A 260 g battery is strapped to the flat roof plate of a quadcopter and must not slide or chafe. At full throttle it presses down with 20.8 N. Design what lies between.

From the middle of the controller stack, y forward: the plate is 30.6 mm wide between y = ±18.6, 45.4 mm at y = ±24.5, and narrows from 33.6 mm at y = -38 to 28.4 at y = -89. Screw heads of 5.2 mm lie flush at (±18, ±30) and (±9.75, -84), and must stay within reach of a key. An opening in the plate starts at y = 30.8. Two 20 mm straps pass round plate and battery.

It has to stay on when the battery is off, in rain too. 2,000 pieces a year.

Grip and cushioning point to silicone sheet. I use 2 mm sheet with an adhesive backing, so the pad stays on the plate, and cut it on a steel-rule die. The whole part is then one flat outline.

It runs from y = 36 to y = -81.7, to support the battery along most of its length. In the waist it is 30 mm wide, just inside the plate's edge, so a strap there bears on the plate and does not peel the pad. Two straps need 40 mm and the waist is 37.2 mm long, so the second may lie toward the tail. There the pad narrows with the plate, to corners at (±14.7, -72.7), and its edge stays 0.3 mm inside the plate's. With those corners at x = ±15.3 the pad would stand up to 0.3 mm past the plate behind y = -57, and a strap there would rub on the overhang and peel the pad.

Near the six screws the outline steps in and leaves every head open. The tightest place is about 0.65 mm, beside the heads at (±18, -30). The roof can therefore come off without lifting the pad.

Four large windows take out weight and leave a 6 mm strip down the middle, with bands round the edge where a battery rests. The corners have a 0.6 mm radius.

CAD program (build123d, mm):

```python
"""Battery pad."""

from build123d import *

PAD_T = 2
BATTERY_PAD_HALF = [(0, 29.8), (11, 36), (13.9, 35), (14.7, 27.3), (18.2, 25.3), (18.2, 22), (15, 18.7), (15, -19.1), (18.8, -21.5), (18.8, -25), (14.8, -27.2), (14.7, -32.6), (17.5, -35.2), (16.5, -37.6), (14.7, -72.7), (4.8, -81.7), (2.5, -79.4)]
BATTERY_PAD_WINDOWS = [[(3, 25.6), (11.2, 30.2), (11.7, 24), (7.8, 21.4), (7.8, -21.1), (11.8, -23.5), (11.4, -30.3), (3, -25.7)], [(3, -33), (10.4, -37), (9.5, -71), (3, -76.6)]]
BATTERY_PAD_R = 0.6


def both(half):
    """A whole outline from its right half."""
    return [*half, *[(-p[0], *p[1:]) for p in reversed(half) if p[0]]]


def left(points):
    return [(-p[0], *p[1:]) for p in reversed(points)]


def outline(points, outside=0, inside=0, on=Plane.XY):
    """A polygon with rounded outside and inside corners; a third number is that corner's own radius."""
    flat = [Vector(*p[:2]) for p in points]
    ring = list(zip(flat[-1:] + flat[:-1], flat, flat[1:] + flat[:1]))
    hand = sum(a.cross(b).Z for a, b, _ in ring)
    radii = [p[2] if len(p) > 2 else outside if (b - a).cross(c - b).Z * hand > 0 else inside for p, (a, b, c) in zip(points, ring)]
    with BuildSketch() as shape:
        Polygon(*(flat if hand > 0 else flat[::-1]), align=None)
        for radius in sorted(set(radii) - {0}):
            fillet([shape.vertices().sort_by_distance(p)[0] for p, r in zip(flat, radii) if r == radius], radius)
    return on * shape.sketch


with BuildPart() as part:
    extrude(outline(both(BATTERY_PAD_HALF), BATTERY_PAD_R, BATTERY_PAD_R), PAD_T)
    for points in [*BATTERY_PAD_WINDOWS, *map(left, BATTERY_PAD_WINDOWS)]:
        extrude(outline(points, BATTERY_PAD_R, BATTERY_PAD_R), PAD_T, mode=Mode.SUBTRACT)

result = part.part
```
